On top of a washing cabin's exhaust duct, an upright tube of 154 mm outside and 150 mm inside, sits a fan that must come off for service. This part joins the two. The fan's foot is a ring of 220 mm outside diameter, 6 mm thick, with a 148 mm opening and four M8 bolts on a 190 mm circle; the cabin's sloping roof lies 60 to 160 mm beneath this part, which leaves room for a spanner, but a dropped nut would slide off it, so the bolts must be worked from above alone. Fan and chimney weigh 24 kg, with their centre of mass at most 200 mm off the duct's axis because the motor stands out to one side. Warm, wet air with detergent passes through. We need five a year.

With the bolts worked from above alone, the threads have to be in this part. That sets its thickness: 10 mm of stainless 304 takes an M8 x 16 bolt through the fan's 6 mm foot over its full depth.

The ring is laser-cut, then drilled and tapped. Its 220 mm outside matches the fan's foot. The 148 mm bore matches the fan's opening and is slightly smaller than the duct's inside, so the ring sits squarely on the tube's end and can be welded to it. Between the tube and the threaded holes 14 mm remain for the outside weld.

The fan's offset weight gives 24 x 9.81 x 0.2 = 47 Nm. The bolts stand 134 mm apart in a square, so two of them share 350 N, or 175 N each, which is little for M8.

CAD program (build123d, mm):

```python
"""Duct flange."""

import math
from build123d import *

Z = Vector(0, 0, 1)
CUT = Mode.SUBTRACT
UPRIGHT = (Align.CENTER, Align.CENTER, Align.MIN)


def sin(angle):
    return math.sin(math.radians(angle))


def cos(angle):
    return math.cos(math.radians(angle))


PLATE = 10
FAN_BOLTS = 190


def on(point, way, across=None):
    """The place whose z points along way."""
    return Location(Plane(origin=point, x_dir=across, z_dir=way))


def ring_of(d, first=45):
    return [(d / 2 * cos(first + a), d / 2 * sin(first + a)) for a in (0, 90, 180, 270)]


def drill(d, points, way, depth):
    if points:
        with Locations(*[on(point, way) for point in points]):
            Cylinder(d / 2, depth, align=UPRIGHT, mode=CUT)


def prism(plane, sketch, start, end, mode=Mode.ADD):
    extrude(plane.offset(start) * sketch, amount=end - start, dir=plane.z_dir, mode=mode)


def disc(d):
    with BuildSketch() as sketch:
        Circle(d / 2)
    return sketch.sketch


def plate(sketch, t, *holes):
    """A flat blank on z = 0; holes are (diameter, points)."""
    with BuildPart() as part:
        prism(Plane.XY, sketch, 0, t)
        for d, points in holes:
            drill(d, points, Z, t)
    return part.part


result = plate(disc(220), PLATE, (148, [(0, 0)]), (8, ring_of(FAN_BOLTS)))
```
